A wafer lift runs on one round shaft and would turn about it. A second, parallel rod is there to stop this, and the part wanted links the lift to that rod. x counts from the rod's axis toward the shaft, which is at x 70; y runs across, z up from the lift's mounting face (mm).

- Rod: 12 across, hard chromed, upright.
- Mounting face at z 0, from x 11 on: M4 threads at x 17 and 28, y 0; two 4 mm dowels at x 22.5, y ±13, standing up 4.
- The lift's guide block starts at x 44.
- Travel 350, dry, in a clean room.
- A hand wiping the lift can press the part against the rod with 78 N along y.
- Turning play: at most 0.05 either way, measured 55 from the shaft.
- The shaft alone fixes the lift along x.
- Quantity: 60 a year.

Acetal slides dry on chromed steel, so the part can be its own bearing. I mill it 10 mm thick, with slot and dowel holes in one set-up so that they agree.

The slot is 12.06 mm wide and open at the outer end. It grips the rod only along y. Along x the rod has 1 mm free toward the shaft and an open end the other way, so small errors in the distance between shaft and rod do no harm. The 0.03 mm of play either way at 70 mm becomes 0.024 mm at 55 mm.

A width of 36 mm leaves two prongs of 12 mm. The round rod meets the slot's flat side along a line 10 mm long. At 7.8 N/mm, a radius of 6 mm and 2.8 GPa for acetal, the pressure peaks at about 36 MPa (Hertz), which acetal, yielding at about 65 MPa, bears. The 78 N acts close to the slot's root, so the prongs hardly bend.

The two dowels set the heading. The screws pass through 4.5 mm holes and only clamp.

The model, in CadQuery:

```python
"""Fork. The origin is on the rod's axis, at the mounting face; x runs away from the shaft, against the brief's x, so the shaft is at x -70.

ROD_X, FORK_X, FORK_SCREW_X and the x of FORK_DOWELS count from the shaft toward the rod."""

import cadquery as cq

SIDES = (-1, 1)
CLEAR = {2: 2.4, 3: 3.4, 4: 4.5, 5: 5.5, 6: 6.6, 8: 9}
LEAD_IN = 0.5
DOWEL_D = 4
ROD_D = 12
ROD_X = 70
FORK_X = (36, 80)
FORK_W = 36
FORK_T = 10
FORK_SCREW_X = (42, 53)
FORK_DOWELS = [(sum(FORK_SCREW_X) / 2, t * 13) for t in SIDES]  # they set the lift's heading


slot = (
    cq.Workplane("XY")
    .center(ROD_D - 1, 0)
    .slot2D(3 * ROD_D + 0.06, ROD_D + 0.06)
    .extrude(FORK_T)
)

fork = (
    cq.Workplane("XY", origin=(FORK_X[0] - ROD_X, 0, 0))
    .box(FORK_X[1] - FORK_X[0], FORK_W, FORK_T, centered=(False, True, False))
    .edges("|Z")
    .fillet(2)
    .cut(slot)
    .faces("<Z")
    .workplane(origin=(0, 0, 0))
    .pushPoints([(x - ROD_X, 0) for x in FORK_SCREW_X])
    .hole(CLEAR[4])
    # reamed holes with a lead-in
    .faces("<Z")
    .workplane(origin=(0, 0, 0))
    .pushPoints([(x - ROD_X, y) for x, y in FORK_DOWELS])
    .cskHole(DOWEL_D, DOWEL_D + 2 * LEAD_IN, 90)
)

result = fork
```
